Design the ring between tyre and motor in the robot's driven wheel; 1,200 a year. All positions are from the wheel's axis and mid-plane.

Inside it sits the motor's rotor, a magnet ring with its own steel back, 128 mm outside and 26 wide, bonded in and centred on the mid-plane. A cover closes each end: its face lies 19 mm from the mid-plane, it centres on a 128 mm spigot 1.7 mm deep, and six M4 screws hold it at radius 70.5. A 131 x 1.5 O-ring must seal each cover, since the motor has to be IP66. Outside, the rubber tyre has a relaxed bore of 146 mm and wants about 2% of stretch.

The motor peaks at 24 N·m, and a kerb drop puts 4 kN on the wheel.

Everything here is round and has to run true, so the rim is turned, with bore, end faces and grooves on one axis. The rotor brings its own steel, so the rim carries no magnetic flux and can be 6061-T6 aluminium.

The outside is 149 mm, which stretches the tyre by 2%. The bore is 128.06 mm, giving the rotor a thin glue gap and the covers their centring. A 4 mm wide shoulder, 124 mm inside, starts 13 mm from the mid-plane, so the rotor goes in from the other end and stops in its place. The glue has an easy job: 24 N·m at 64 mm is 375 N on about 10,000 mm².

Each end face has a groove 2 mm wide and 1.15 deep, which squeezes the O-ring by 23%, and six M4 threads 10 mm deep outside it. The screws thus stay out of the sealed room.

The part in FreeCAD (millimetres):

```python
"""Rim."""

import math
import FreeCAD as App
import Part
from FreeCAD import Vector

RIM_R = 74.5
RIM_Z = 19
MAGNET_R = 64
STACK_Z = 12
COVER_SCREW_R = 70.5
COVER_SCREWS = 6
RIM_GROOVE = (66.25, 2, 1.15)  # O-ring groove: radius, width, depth
LEAD_IN = 0.5
PITCHES = {3: 0.5, 4: 0.7, 5: 0.8, 6: 1, 8: 1.25}
Z = Vector(0, 0, 1)


def polar(r, degrees):
    return r * math.cos(math.radians(degrees)), r * math.sin(math.radians(degrees))


def ring(r, count, start=0):
    return [polar(r, start + 360 * k / count) for k in range(count)]


def turned(points):
    """A round piece from half of its section, as (radius, z)."""
    corners = [Vector(x, 0, z) for x, z in points]
    face = Part.Face(Part.makePolygon(corners + corners[:1]))
    return face.revolve(Vector(0, 0, 0), Z, 360)


def holes(places, d, depth, way):
    """Cutters for holes that go into the part from each place, against way."""
    return [Part.makeCylinder(d / 2, depth, place, way * -1) for place in places]


def tapped(places, d, depth, way):
    """Blind threads, drilled three pitches deeper."""
    return holes(places, d, depth, way) + holes(places, d - PITCHES[d], depth + 3 * PITCHES[d], way)


BORE_R = MAGNET_R + 0.03
RIM = [
    (BORE_R + LEAD_IN, -RIM_Z),
    (RIM_R - LEAD_IN, -RIM_Z),
    (RIM_R, -RIM_Z + LEAD_IN),
    (RIM_R, RIM_Z - LEAD_IN),
    (RIM_R - LEAD_IN, RIM_Z),
    (BORE_R + LEAD_IN, RIM_Z),
    (BORE_R, RIM_Z - LEAD_IN),
    (BORE_R, 17),
    (MAGNET_R - 2, 17),
    (MAGNET_R - 2, STACK_Z + 1),
    (BORE_R, STACK_Z + 1),
    (BORE_R, -RIM_Z + LEAD_IN),
]
COVER_HOLES = ring(COVER_SCREW_R, COVER_SCREWS)

r, width, depth = RIM_GROOVE
rim = turned(RIM)
for side in (1, -1):
    groove = turned([(r + a * width / 2, side * z) for a, z in [(-1, RIM_Z), (1, RIM_Z), (1, RIM_Z - depth), (-1, RIM_Z - depth)]])
    rim = rim.cut(groove)
    for cutter in tapped([Vector(x, y, side * RIM_Z) for x, y in COVER_HOLES], 4, 10, Z * side):
        rim = rim.cut(cutter)

result = rim
Part.show(result)
```
